- Retractable hinge pin for a cabinet's glass door, one at the top and one at the bottom; 6,000 a year.
- Datum: end of the door's hinge strip; z runs into the strip.
- It slides in a 6.4 bore in the strip.
- Bush in the cabinet: bore 6, 3.4 long. It starts at the datum below, and 2 beyond it above.
- Stop: a 3 mm pin that enters the bore from one side at z 48, its end 2 from the bore's axis. It must limit the bolt both ways.
- A spring 5.6 across pushes from z 63 toward the bush with 6 to 10 N.
- Finger grip: a 3 mm spring pin across the bolt at z 58.
- Load: 1.25 kN sideways, when the open door is pushed against its stop.

Above, the bolt must cross a 2 mm gap and a 3.4 bush, so the tip stands out by 8. Its 1 mm lead-in chamfer then lies beyond the bush. It is turned to 5.9 to run in the bore of 6, while the stem keeps the bar's 6 mm.

Withdrawal needs more than 8, so the travel is 9. A waist 3 across and 12 long, from z 37.5 to 49.5, gives the 3 mm stop pin exactly that. Its shoulders catch the pin by 1 mm. The waist lies deep in the strip, away from the side load.

That load bends the tip over about 3.7: 1,250 × 3.7 / (π × 5.9³ / 32) = 230 MPa, within cold-drawn 11SMnPb30.

The stem ends at z 63, against the spring, with a 3 mm cross-hole at 58 for the grip. It is turned from bar, cross-drilled and zinc-plated.

CAD program (FreeCAD, mm):

```python
"""Pivot bolt."""

import FreeCAD as App
import Part
from FreeCAD import Vector

BOLT_D, TIP_D, WAIST_D, BOLT_CHAMFER = 6, 5.9, 3, 1
BOLT_TIP = 8
BOLT_END = 63
BOLT_TRAVEL = 9
HANDLE_Z = 58
PIN_D = 3
STOP_Z = 48
WAIST_L, WAIST_END = PIN_D + BOLT_TRAVEL, STOP_Z + PIN_D / 2
END_CHAMFER = BOLT_CHAMFER / 4


def rod(diameter, z0, z1):
    return Part.makeCylinder(diameter / 2, z1 - z0, Vector(0, 0, z0))


tip_chamfer = Part.makeCone(
    TIP_D / 2 - BOLT_CHAMFER, TIP_D / 2, BOLT_CHAMFER, Vector(0, 0, -BOLT_TIP)
)
tip = rod(TIP_D, BOLT_CHAMFER - BOLT_TIP, 0)
handle_hole = Part.makeCylinder(
    PIN_D / 2, 2 * BOLT_D, Vector(-BOLT_D, 0, HANDLE_Z), Vector(1, 0, 0)
)

end_chamfer = Part.makeCone(
    BOLT_D / 2,
    BOLT_D / 2 - END_CHAMFER,
    END_CHAMFER,
    Vector(0, 0, BOLT_END - END_CHAMFER),
)
bolt = tip_chamfer.multiFuse(
    [
        tip,
        rod(BOLT_D, 0, WAIST_END - WAIST_L),
        rod(WAIST_D, WAIST_END - WAIST_L, WAIST_END),
        rod(BOLT_D, WAIST_END, BOLT_END - END_CHAMFER),
        end_chamfer,
    ]
)
bolt = bolt.cut(handle_hole).removeSplitter()

result = bolt
Part.show(result)
```
